Eight of these per robot, 240 a year, hold the two track units to the centre frame, four to each, and carry the cover plate outside each unit. Take the outer face of the unit's inner plate as zero. Below it lie the 6 mm plate and, 0.5 mm under its face, the end of a bar with an M12 thread 22 mm deep. That end is 18 mm in diameter and lies in a hole up to 20 mm wide in the plate, and the bar's 24 mm shoulder backs the plate from behind. The post must clamp plate to bar.

Outward it goes through a 29 mm hole in a second plate, which is welded and may be over a millimetre out of place. The cover's inner face is at 85 mm. The cover is 4 mm thick and is held by an M10 × 20 bolt with a 2 mm washer, or by an M10 lifting eye with 17 mm of thread. The eye is loaded crosswise with 400 N, 27 mm beyond the post's end. Fitters have spanners only, and everything gets wet and dirty.

A spanner has to turn it, so I start from hexagon bar, 22 mm across flats, in stainless 316, sawn to length. Its corners measure 25.4 mm, which leaves 1.8 mm all round in the 29 mm hole for the second plate's error.

One end is turned down to an M12 stud 20 mm long. A relief 3 mm wide and 9.4 mm in diameter behind the thread lets the shoulder seat flat on the plate. Tightened with 25 N m, the stud pulls with roughly 10 kN, about 150 MPa in the relief. That clamp, 11 mm from the hexagon's edge, resists some 115 N m, while the lifting eye's 400 N at 112 mm makes 45 N m, so the post can't tip.

The body is 85 mm long, up to the cover. Its outer end is tapped M10, 17 mm deep, for the 14 mm that the bolt reaches in and the eye's 13 mm.

The part in CadQuery (millimetres):

```python
"""Post."""

import math
import cadquery as cq

EDGE = 1  # chamfer on the stud's tip
PITCH = {5: 0.8, 6: 1, 8: 1.25, 10: 1.5, 12: 1.75}  # ISO coarse threads
TAP_DRILL = {5: 4.2, 6: 5, 8: 6.8, 10: 8.5, 12: 10.2}
DRILL_POINT = 140
TRACK_Y = 100  # middle of each track
COVER_FACE = 154  # inside the track's edge, so that the lifting eyes pass a manhole of 400
COVER_T = 4
COVER_Y = COVER_FACE - COVER_T
COVER_SCREW = 10
PLATE_GAP, PLATE_T = 70, 6
INNER_Y = TRACK_Y - PLATE_GAP / 2 - PLATE_T
POST_AF, POST_STUD, POST_STUD_L, POST_TAP_L, RELIEF_W, STUD_RELIEF_D = 22, 12, 20, 17, 3, 9.4


def tan(degrees):
    return math.tan(math.radians(degrees))


def drill_depth(thread, length):
    """Full-diameter depth of the tap drill under a blind thread."""
    return math.ceil(length + 3 * PITCH[thread])


def blind_thread(thread, length):
    """What drill and tap take away, from z = 0 down."""
    core, deep = TAP_DRILL[thread] / 2, drill_depth(thread, length)
    return (
        cq.Workplane("XZ")
        .polyline([(0, 0), (0, -deep - core / tan(DRILL_POINT / 2)), (core, -deep), (core, -length), (thread / 2, -length), (thread / 2, 0)])
        .close()
        .revolve(360, (0, 0), (0, 1))
    )


POST_END = COVER_Y - INNER_Y - PLATE_T


def make_post():
    """Passes through the outer plate; its stud clamps the inner plate to the centre frame with 25 N m, and its end carries the side plate"""
    socket = blind_thread(COVER_SCREW, POST_TAP_L)
    return (
        cq.Workplane("XY")
        .polygon(6, POST_AF / math.cos(math.radians(30)))
        .extrude(POST_END)
        .faces("<Z")
        .workplane()
        .circle(STUD_RELIEF_D / 2)
        .extrude(RELIEF_W)
        .faces("<Z")
        .workplane()
        .circle(POST_STUD / 2)
        .extrude(POST_STUD_L - RELIEF_W)
        .faces("<Z")
        .edges()
        .chamfer(EDGE)
        .cut(socket.translate((0, 0, POST_END)))
    )


result = make_post()
```
